- Life-size mallard decoy's trunk and tail; carries the rest. 20,000 a year.
- Datum: duck on its back, x forward from the rear belly screw, y from the centre plane, z from the table.
- Belly plane: z 125 at x 0, rising 7° forward. Along it: panel 139 x 77, sunk 5.8; 5 mm nuts (0,0), (63,±31); M3 screws (118,±17.5), (128,±12); 3 mm pegs (120.5,±11); 4.2 mm pilot (124,0).
- Passing in there: battery box 59 x 51 at 83, its middle 18 mm 61 wide; under it a circuit board 86 x 44, from 24 to 110; switch 13 x 19 at (14,7); 8 mm button at (24,-13.5); motor unit 104 long.
- Wing collars: 14 mm, along y at x 149, z 62; the wing hubs just outboard of them, 12 mm at their widest, turn in the shoulders.
- Head: neck 55 x 47 at (235,-16,179), tilted 24° about x, then 22° about its own turned y.
- Legs: 8 mm necks, 3 mm keys 3.9 off toward (-2,±5,6); (41,-56,109) facing (-2,-8,6), (18,54,108) facing (-2,8,6).
- Tail curls: 6 mm peg, 2 mm dowel 5.6 off toward (2,0,-1); (-99,-13,81) facing (-1,0,-2).
- Tool access: 8 mm, (140,±49,136).
- Wind 6 N sideways; rain enters; stands tail low.

A large closed shape with one big opening suits blow moulding, and HDPE stays tough in the cold. The wall is about 2.8 mm.

The tail fan is a solid sheet, 3.6 mm at its thickest and thinner between feathers, so it needs no second piece. Feathers rise up to 1.4 mm, enough to throw shadows.

The panel's recess leaves 2.2 mm round the panel at its floor and leans 12° for the mould. The opening in its floor is 107.5 mm long, so the 104 mm motor unit goes in lengthwise. It widens to 63 mm where the battery box is widest.

The shoulder openings are 24 mm, which leaves 5 mm round the 14 mm collars as they go in, and room round the wing hubs if the shell gives in the wind. Rain can enter there, so a 3 mm drain sits at the tail, the low point.

The skin is flattened under each leg, the curls and the access holes, so that flat-based parts sit without gaps.

CAD program (CadQuery, mm):

```python
"""Body."""

import math
import cadquery as cq

M3_CLEAR = 3.4
PANEL_PITCH = 7  # the belly rises toward the breast
PANEL_Z = 125  # the panel's face at its rear screw
BELLY = cq.Location((0, 0, PANEL_Z), (0, 1, 0), -PANEL_PITCH)  # x along the panel from its rear screw, z out of its face
AXIS_U, AXIS_W = 140, -81  # both wings turn about one line across the shoulders
MOTOR = BELLY * cq.Location((AXIS_U, 0, AXIS_W))
AXIS_X, _, AXIS_Z = MOTOR.toTuple()[0]
WALL = 2.8  # blown wall, kept even by the parison's wall programme
BODY_ROWS = [
    (-118, 95, -118, 87, -15, 4, 10, 2, 2),
    (-113, 99, -112, 84, -14, 8, 10, 2, 2),
    (-99, 103, -98, 80, -10, 17, 10, 2.1, 2),
    (-72, 111, -70, 61, -2, 34, 9, 2.2, 2),
    (-43, 122, -42, 36, 2, 47, 6, 2.5, 2),
    (-1, 127, -3, 19, 2, 54, 0, 2.8, 2),
    (42, 132, 41, 7, 2, 66, 0, 3, 2),
    (84, 138, 87, 0, 1, 73, 0, 3, 2),
    (119, 143, 140, 8, 0, 75, 0, 3, 1.8),
    (141, 145, 192, 25, -1, 70, 0, 2.8, 1.8),
    (158, 143, 226, 56, -2, 61, 0, 2.5, 1.8),
    (171, 147, 240, 96, -3, 45, 0, 2.1, 1.9),
    (182, 161, 246, 126, -4, 32, 0, 2, 2),
    (196, 179, 254, 147, -8, 27, 0, 2, 2),
    (211, 191, 261, 168, -16, 26, 0, 2, 2),
    (218, 202, 268, 191, -28, 28, 0, 2, 2),
    (217, 216, 280, 210, -36, 31, 0, 2, 2),
    (215, 236, 284, 237, -42, 31, 0, 2, 2),
    (219, 255, 276, 260, -48, 25, 0, 2, 2),
    (224.5, 270, 259, 277, -55.5, 14.5, 0, 2.4, 2),
    (225.5, 293, 244, 296, -64, 12, 0, 2.8, 2.3),
    (224, 317, 236.5, 318, -71.5, 12, 0, 2.8, 2.2),
    (223.5, 327, 233.5, 327, -74, 11.5, 0, 2.3, 2.1),
    (224, 332, 231.5, 332, -75, 8, 0, 2, 2),
    (226.5, 334.5, 228.5, 334.5, -75.5, 1.5, 0, 2, 2)]
BAND_ROWS, BILL_ROW = (4, 11, 14, 17), 19  # where the trunk, the neck, the head and the face begin; and the bill
BILL_EDGE = [[(0, 283), (27, 281), (51, 275)], [(51, 275), (99, 278), (150, 271)], [(150, 271), (165, 278), (180, 283)]]
BILL_LIP, BILL_FLARE = 1.2, 12  # its height, and how far on it runs out
COLLAR = cq.Location((235, -16, 179), (1, 0, 0), 24) * cq.Location((0, 0, 0), (0, 1, 0), 22)  # one parison would reach the neck paper-thin: the head is blown by itself and welded on here
RING_POINTS = 120
SWELLS = [
    (52, 81, 84, 29, 0, 6, 14),  # side pocket of flank feathers
    (85, 37, 68, 18, 3, 3.5, 14),  # folded scapular feathers
    (148, 67, 44, 13, 10, 2, 7),  # wing root
    (66, 116, 46, 11, 6, -2, 10)]  # hollow that the leg lies in
FAN_ROOT = [(-60, 104, 26, 14, 0, 3, 12), (-56, 82, 28, 22, 0, -3, 16)]  # the far flank is fuller at the fan and leaner under it, for the mould's draw
FEATHERS = [
    (14, 95, 84, 99, 4, 21, 9, 6),
    (-4, 82, 108, 86, 6, 22, 9, 3),
    (8, 68, 92, 71, 5, 22, 9, -2),
    (44, 47, 116, 49, 4, 24, 8, 0),
    (56, 35, 128, 38, 4, 24, 7, 0),
    (30, 22, 150, 24, 6, 22, 6, 0),
    (-50, 58, -6, 36, 3, 20, 7, -25)]
FEATHER_HIGH, FEATHER_EDGE = 1.5, 3.2  # their fine barbs are a texture etched into the mould
BILL_DENTS = [
    (241.5, 291, 7.5, 4, 100, 0.6, 2.5),  # rim of the nostril
    (241.5, 291, 4.5, 2.4, 100, -1.8, 1.8),  # nostril
    (227.5, 298, 34, 1.8, 92, -0.8, 1.5)]  # gape between the mandibles
CHIN_GROOVE = [(282, 0, 36, 4.5, 0, -1.2, 2.5)]  # under the bill, along z and across it
BILL_NAIL = [(329, 0, 6, 4.5, 0, 0.6, 2)]  # on top of its tip, likewise
BILL_LEAN = 0.35  # the head is turned: its far side stands higher, by so much a millimetre
LEG_SEATS = [cq.Plane((41, -56, 109), (-2, 5, 6), (-2, -8, 6)), cq.Plane((18, 54, 108), (-2, -5, 6), (-2, 8, 6))]
PLUG_SEATS = [cq.Plane((140, 49 * side, 136), (9, 0, -1), (1, 4.5 * side, 9)) for side in (-1, 1)]
EYE_SEATS = [cq.Plane((250, -73, 241), (1, 0, 0), (0, -1, 0)), cq.Plane((250, -23, 257), (1, 0, 0), (0, 8, 7))]
CURL_SEAT = cq.Plane((-99, -13, 81), (2, 0, -1), (-1, 0, -2))
SEAT_BLEND = 7
DRAIN_SEAT, DRAIN_D = cq.Plane((-107, -9, 101), (3, 0, 1), (-2, 1, 6)), 3  # the lowest point when it stands on its stake
SHOULDER_D = 24  # openings for the wing hubs
FAN_HUB = (-62, -5)  # the feathers spread from here
FAN_LOW = (-80, -10, 87.5)  # a point of its middle surface
FAN_RISE, FAN_TWIST, FAN_CUP = 0.12, 0.21, 120  # slope toward the tip, slope across, radius across
FAN_THICK, FAN_NOTCH = 3.6, 3
FAN_FAR_EDGE = [(-44, 26), (-55, 39), (-66, 48), (-77, 56)]
FAN_TIPS = [(-88, 59), (-99, 58), (-108, 51), (-115, 42), (-122, 33), (-129, 23), (-137, 13), (-140, 2), (-141, -9),
            (-138, -26), (-129, -38), (-117, -55), (-111, -65), (-104, -75), (-89, -85), (-74, -89)]
FAN_NEAR_EDGE = [(-62, -87), (-50, -79), (-38, -65), (-30, -48), (-30, -30)]
PANEL_HALF = [(-6, 21.5), (62, 36.5), (77, 38.5), (90, 37.5), (133, 19)]
PANEL_RIM = 4.4
NUT_SCREWS = [(0, 0), (63, -31), (63, 31)]  # into rivet nuts
BRACKET_SCREWS = [(118, -17.5), (118, 17.5), (128, -12), (128, 12)]  # into the motor bracket; they clamp the shell between the panel's feet and its steel
NOTCH_SCREW = (124, 0)  # into the bracket's pilot; it keeps the drive in the body while the panel is off
PANEL_PEGS = [(120.5, -11), (120.5, 11)]
PANEL_PEG = (3, 9.5)
SHELL_PLAY, PEG_PLAY = 0.6, 0.2  # round the pegs in the shell; round the pegs and the pilot where they locate
GASKET_SQUEEZED = 1.4
LEDGE_W = -PANEL_RIM - GASKET_SQUEEZED  # floor of the body's recess
RECESS_PLAY, RECESS_DRAFT, RECESS_HIGH, RECESS_R = 2.2, 12, 14, 0.8
OPENING_HALF = [(5.5, 21.5), (25, 26), (71, 26), (71, 31.5), (95, 31.5), (95, 26), (113, 26)]
OPENING_R, OPENING_FRONT_R = 2, 6
CLINCH_HOLE = 4.2
RIVET_NUT_HOLE = 5
HEEL_D = 16
LEG_NECK = (8, WALL - 0.3)
LEG_KEY_D = 3
LEG_KEY_AT = 3.9
EYE_D = 6.5
PEG_D = 6
DOWEL_D = 2
DOWEL_AT = 5.6
CURL_PAD = (18, 13, 3)  # length, width and height of their common root
PLUG_HOLE, PLUG_HEAD = 8, 11


def running(steps):
    """The places that the steps lead to, from 0 on."""
    at = [0]
    for step in steps:
        at.append(at[-1] + step)
    return at


def through(rows, places, pitch):
    """Rows on smooth curves through the given ones, which lie at places; pitch(row) is the step from one to the next."""
    at = running(math.dist(a, b) for a, b in zip(places, places[1:]))
    spans = [b - a for a, b in zip(at, at[1:])]
    rates = [[(v - u) / h for u, v in zip(a, b)] for a, b, h in zip(rows, rows[1:], spans)]
    slopes = [rates[0], *([(p * k + q * h) / (h + k) for p, q in zip(a, b)] for a, b, h, k in zip(rates, rates[1:], spans, spans[1:])), rates[-1]]

    def row(s):
        k = min(sum(a <= s for a in at) - 1, len(spans) - 1)
        t, h = (s - at[k]) / spans[k], spans[k]
        return [(1 + 2 * t) * (1 - t) ** 2 * a + t * (1 - t) ** 2 * h * p + t * t * (3 - 2 * t) * b + t * t * (t - 1) * h * q
                for a, b, p, q in zip(rows[k], rows[k + 1], slopes[k], slopes[k + 1])]

    steps = [0]
    while steps[-1] < at[-1]:
        steps.append(steps[-1] + pitch(row(steps[-1])))
    return [row(s * at[-1] / steps[-1]) for s in steps]


def ease(t):
    t = min(max(t, 0), 1)
    return t * t * (3 - 2 * t)


def halves(ring, steps=None):
    """Two curves round a ring of points, from its first point to the one opposite."""
    half = len(ring) // 2
    at = running(steps or [1] * half)
    return [cq.Edge.makeSpline(ring[:half + 1], parameters=at), cq.Edge.makeSpline([ring[0], *ring[:half - 1:-1]], parameters=at)]


def sections(rings, steps=None):
    """A closed wire through each ring of points."""
    if len(rings) % 6 == 3:  # a loft through such a number of sections ripples
        rings = [ring for k, ring in enumerate(rings) if k != len(rings) // 2]
    return [cq.Wire.assembleEdges(halves(ring, steps)) for ring in rings]


def lofted(rings, steps=None):
    """A smooth solid through rings of points, with flat ends."""
    return cq.Solid.makeLoft(sections(rings, steps))


def lofted_in_bands(bands):
    """The same from several lofts, each of which begins with the last ring of the one before."""
    bands = [sections(rings) for rings in bands]
    faces = [cq.Face.makeFromWires(bands[0][0])]
    for wires in bands:
        faces += cq.Solid.makeLoft(wires).Faces()[:2]  # its two sides, without the ends
    faces.append(cq.Face.makeFromWires(bands[-1][-1]))
    return cq.Solid.makeSolid(cq.Shell.makeShell(faces))


def body_ring(belly_x, belly_z, back_x, back_z, y, half, twist, full_belly, full_back):
    """The middle of a section and the points round it, from the spine on."""
    middle = cq.Vector((belly_x + back_x) / 2, y, (belly_z + back_z) / 2)
    up = cq.Vector((belly_x - back_x) / 2, 0, (belly_z - back_z) / 2)
    c, s = math.cos(math.radians(twist)), math.sin(math.radians(twist))
    up, across = up * c - cq.Vector(0, up.Length * s, 0), (cq.Vector(0, c, 0) + up.normalized() * s) * half
    points = []
    for k in range(RING_POINTS):
        turn = 2 * math.pi * k / RING_POINTS
        turn += 0.12 * math.sin(2 * turn)  # closer on the flanks
        c, s = -math.cos(turn), math.sin(turn)
        power = full_belly if c > 0 else full_back
        points.append(middle + (up * c + across * s) * (1 / (abs(c) ** power + abs(s) ** power) ** (1 / power)))
    return middle, points


def patch(px, pz, x, z, long, broad, slope, edge):
    """How far a point lies inside an oval patch, 0 to 1, and where along it, -1 to 1."""
    dx, dz = px - x, pz - z
    if abs(dx) > long or abs(dz) > long:
        return 0, 0
    c, s = math.cos(math.radians(slope)), math.sin(math.radians(slope))
    along = (dx * c + dz * s) / long
    return ease((1 - math.hypot(along, (dz * c - dx * s) / broad)) * broad / edge), along


def swelling(x, z, patches):
    return sum(high * patch(x, z, *oval, edge)[0] for *oval, high, edge in patches)


def plumage(x, z):
    """Each feather rises toward its tip and laps over those behind."""
    high = 0
    for x0, z0, x1, z1, count, *oval in FEATHERS:
        for k in range(count):
            inside, along = patch(x, z, x0 + (x1 - x0) * k / (count - 1), z0 + (z1 - z0) * k / (count - 1), *oval, FEATHER_EDGE)
            high = max(high, FEATHER_HIGH * inside * min(0.5 - 0.7 * along, 1))
    return high


def seated(point):
    """The skin is flat under each leg, eye and plug and under the curls."""
    for seats, across in ((LEG_SEATS, HEEL_D + 2), (PLUG_SEATS, PLUG_HEAD + 4), (EYE_SEATS, EYE_D + 2), ([CURL_SEAT], CURL_PAD[0])):
        for seat in seats:
            if (away := (point - seat.origin).Length - across / 2) < SEAT_BLEND:
                flat = ease(1 - away / SEAT_BLEND)
                return point - seat.zDir * (seat.zDir.dot(point - seat.origin) * flat), flat
    return point, 0


def normals(net):
    last = len(net) - 1
    return [[(ring[(j + 1) % len(ring)] - ring[j - 1]).cross(net[min(i + 1, last)][j] - net[max(i - 1, 0)][j]).normalized() for j in range(len(ring))]
            for i, ring in enumerate(net)]


def wall_under(skin, i, j, outward):
    """How deep under a point of the skin the inside lies: a wall's thickness from it and from the dents beside it."""
    beside = [skin[i][(j + k) % RING_POINTS] for k in (-3, -2, -1, 1, 2, 3)] + [ring[j] for ring in skin[max(i - 1, 0):i + 2]]
    steps = [(-(p - skin[i][j]).dot(outward), (p - skin[i][j]).Length) for p in beside]
    return max(down + math.sqrt(WALL ** 2 - far ** 2 + down ** 2) for down, far in steps if far < WALL)


def wall_near(skin, i, j, point, outward):
    """The same for any point by the skin, which lies there beside ring i and line j."""
    (x, y, z), (u, v, w) = point.toTuple(), outward.toTuple()
    beside = (ring[(j + k) % RING_POINTS] for ring in skin[i - 20:i + 20] for k in range(-7, 8))
    steps = [((x - a) * u + (y - b) * v + (z - c) * w, math.dist((x, y, z), (a, b, c))) for a, b, c in beside]
    return max(down + math.sqrt(WALL ** 2 - far ** 2 + down ** 2) for down, far in steps if far < WALL)


def bill_edge(turn):
    """How high the bill's edge lies, so many degrees round from its ridge: a parabola from each point to the next."""
    arch = next(arch for arch in BILL_EDGE if turn <= arch[-1][0])
    return sum(z * math.prod((turn - other) / (at - other) for other, _ in arch if other != at) for at, z in arch)


def onto_bill_edge(middles, rings, face, bill):
    """The rings from the face on, slid along the skin so that the one at bill follows the bill's edge."""
    last, lines = len(rings) - 1, []
    for j in range(RING_POINTS):
        z = bill_edge(360 * min(j, RING_POINTS - j) / RING_POINTS)
        over = [ring[j].z - BILL_LEAN * (ring[j].y - middle.y) - z for middle, ring in zip(middles[face:], rings[face:])]
        k = next(k for k, high in enumerate(over) if high > 0)
        slide = face + k - over[k] / (over[k] - over[k - 1]) - bill
        places = [i + slide * ease((i - face) / (bill - face) if i < bill else 1 - (i - bill) / (last - bill) * 2) for i in range(face, last)]
        lines.append([rings[int(at)][j] * (1 - at % 1) + rings[int(at) + 1][j] * (at % 1) for at in places])
    return [*rings[:face], *map(list, zip(*lines)), rings[last]]


def body_net():
    """Rings of points on the skin and on the wall's inside, band by band."""
    places = [((r[0] + r[2]) / 2, r[4], (r[1] + r[3]) / 2, r[5]) for r in BODY_ROWS]
    rows = through(BODY_ROWS, places, lambda row: 1.6 + row[5] / 45 if row[1] < BODY_ROWS[BILL_ROW][1] else 1.3)
    middles, plain = zip(*(body_ring(*row) for row in rows))
    *breaks, bill = (min(range(len(middles)), key=lambda i: math.dist(middles[i].toTuple(), places[row][:3])) for row in (*BAND_ROWS, BILL_ROW))
    swollen = [[seated(p + n * swelling(p.x, p.z, SWELLS + FAN_ROOT if p.y > 0 else SWELLS)) for p, n in zip(*ring)] for ring in zip(plain, normals(plain))]
    smooth = [[p for p, _ in ring] for ring in swollen]
    slid, outward, skin = onto_bill_edge(middles, smooth, breaks[-1], bill), normals(smooth), []
    for i, (middle, ring, ways) in enumerate(zip(middles, slid, normals(slid))):
        if i <= bill:
            relief = [plumage(p.x, p.z) * (1 - flat) if i < breaks[2] else 0 for p, flat in swollen[i]]
        else:
            lip, carved = BILL_LIP * ease(1 - (middle - middles[bill]).Length / BILL_FLARE), ease((i - bill) / 4)
            relief = [lip * ease(2 * abs(math.sin(2 * math.pi * j / RING_POINTS)) + 0.2)  # lowest where the mould parts
                      + carved * (swelling(p.x, p.z - BILL_LEAN * (p.y - middle.y), BILL_DENTS) + swelling(p.z, p.y - middle.y, CHIN_GROOVE if p.x < middle.x else BILL_NAIL))
                      for j, p in enumerate(ring)]
        skin.append([p + n * h for p, n, h in zip(ring, ways, relief)])
    last, spots = len(skin) - 1, [[(a * (1 - t) + b * t).toTuple() for a, b in zip(*pair)] for pair in zip(skin, skin[1:]) for t in (0, 0.5)]
    tip = max(i for i, middle in enumerate(middles) if (middles[last] - middle).Length > WALL)
    inside = [[skin[i][j] - n * wall_under(skin, i, j, n) if i <= breaks[-1] else smooth[i][j] - n * wall_near(spots, 2 * i, j, smooth[i][j], n) for j, n in enumerate(ways)]
              for i, ways in enumerate(outward)]
    for end, near, way, share in ((0, 3, -1, 0.55), (last, tip, 1, 1)):  # small flat ends; the room stops a wall short of them
        skin[end] = plain[end]
        step = (middles[near] - middles[end]).normalized()
        inside[near + way] = [middles[end] + step * (WALL * 1.05) + (p - middles[end]) * share for p in plain[end]]
    return [[net[a:b + 1] for a, b in zip(cuts, cuts[1:])]
            for net, cuts in ((skin, (0, *breaks, bill, bill + 1, last)), (inside, (2, 3, *breaks, tip, tip + 1)))]


def fan_height(x, y):
    x0, y0, z0 = FAN_LOW
    return z0 - FAN_RISE * (x - x0) + FAN_TWIST * (y - y0) + (y - y0) ** 2 / (2 * FAN_CUP)


def tail_fan():
    """Sections that run out from the hub to the scalloped edge; between two feathers the fan is shorter and thinner."""
    edge, hub, rings = [*FAN_FAR_EDGE, *FAN_TIPS, *FAN_NEAR_EDGE], cq.Vector(*FAN_HUB), []
    for a, b in zip(edge, edge[1:]):
        dips = (0, 0.4, 1, 0.4) if a in FAN_TIPS and b in FAN_TIPS else (0, 0)
        for k, dip in enumerate(dips):
            ray = cq.Vector(*a) + (cq.Vector(*b) - cq.Vector(*a)) * (k / len(dips)) - hub
            reach, half, root = ray.Length - FAN_NOTCH * dip, FAN_THICK / 2 - 0.45 * dip, 12
            side = [(root + 2, 0.8), *((root + (ray.Length - 9.5 - root) * t, 1) for t in (0.33, 0.67)), (reach - 8, 1), (reach - 4, 0.95), (reach - 1.8, 0.85), (reach - 0.5, 0.55)]
            section = [(root, 0), *side, (reach, 0), *((r, -h) for r, h in reversed(side))]
            spots = [(hub + ray.normalized() * r, h) for r, h in section]
            rings.append([cq.Vector(p.x, p.y, fan_height(p.x, p.y) + h * half) for p, h in spots])
    return lofted(rings, steps=[2.5, 11, 13, 13, 4, 2.2, 1.4, 1.1])


def mirrored(half):
    """A closed outline from its half on the far side."""
    return [*((x, -y) for x, y in half), *reversed(half)]


def panel_recess(wall=0):
    """The hollow in the belly that the panel lies in, or the same with the wall round it."""
    draft = math.radians(RECESS_DRAFT)
    outlines = [
        cq.Workplane("XY", origin=(0, 0, LEDGE_W + rise))
        .polyline(mirrored(PANEL_HALF)).close()
        .offset2D(RECESS_PLAY + rise * math.tan(draft) + wall / math.cos(draft), "intersection")
        .val()
        for rise in (-wall, RECESS_HIGH)]
    recess = cq.Workplane(obj=cq.Solid.makeLoft(outlines, True)).edges("<Z").fillet(RECESS_R + wall)
    return recess.val().moved(BELLY)


def body_holes():
    """The body's small drilled holes: a plane on the skin, and the diameter."""
    ledge = [(cq.Plane(BELLY * cq.Location((*at, LEDGE_W))), d) for spots, d in ((NUT_SCREWS, RIVET_NUT_HOLE), (BRACKET_SCREWS, M3_CLEAR + PEG_PLAY),
                                                                               (PANEL_PEGS, PANEL_PEG[0] + SHELL_PLAY), ([NOTCH_SCREW], CLINCH_HOLE + PEG_PLAY)) for at in spots]
    pegs = [(cq.Plane(seat.origin + seat.xDir * x, seat.yDir, seat.zDir), d)
            for seats, holes in ((LEG_SEATS, ((LEG_KEY_AT, LEG_KEY_D), (0, LEG_NECK[0]))), ([CURL_SEAT], ((0, PEG_D), (DOWEL_AT, DOWEL_D))))
            for seat in seats for x, d in holes]
    return [*ledge, *pegs, *((seat, PLUG_HOLE) for seat in PLUG_SEATS), (DRAIN_SEAT, DRAIN_D)]


def belly_opening():
    opening = (
        cq.Workplane("XY", origin=(0, 0, LEDGE_W - WALL - 1))
        .polyline(mirrored(OPENING_HALF)).close()
        .extrude(2 * (WALL + 1))
        .edges("|Z and (not >X)").fillet(OPENING_R)
        .edges("|Z and >X").fillet(OPENING_FRONT_R)
    )
    return opening.val().moved(BELLY)


skin, inside = body_net()

# the skin from tail to bill, with the fan and the belly's recess
outside = cq.Workplane(obj=lofted_in_bands(skin)).union(cq.Workplane(obj=tail_fan())).cut(cq.Workplane(obj=panel_recess()))
room = cq.Workplane(obj=lofted_in_bands(inside)).cut(cq.Workplane(obj=panel_recess(WALL)))
shoulders = cq.Workplane("XZ", origin=(AXIS_X, 0, AXIS_Z)).cylinder(200, SHOULDER_D / 2)
body = outside.cut(room).cut(cq.Workplane(obj=belly_opening())).cut(shoulders)

holes = [cq.Workplane(plane).workplane(offset=-WALL - 1.5).circle(d / 2).extrude(WALL + 3).val() for plane, d in body_holes()]
body = cq.Workplane(obj=body.val().cut(*holes).clean())

head = cq.Workplane(cq.Plane(COLLAR)).box(400, 400, 300, centered=(True, True, False))
result = body.cut(head)
```
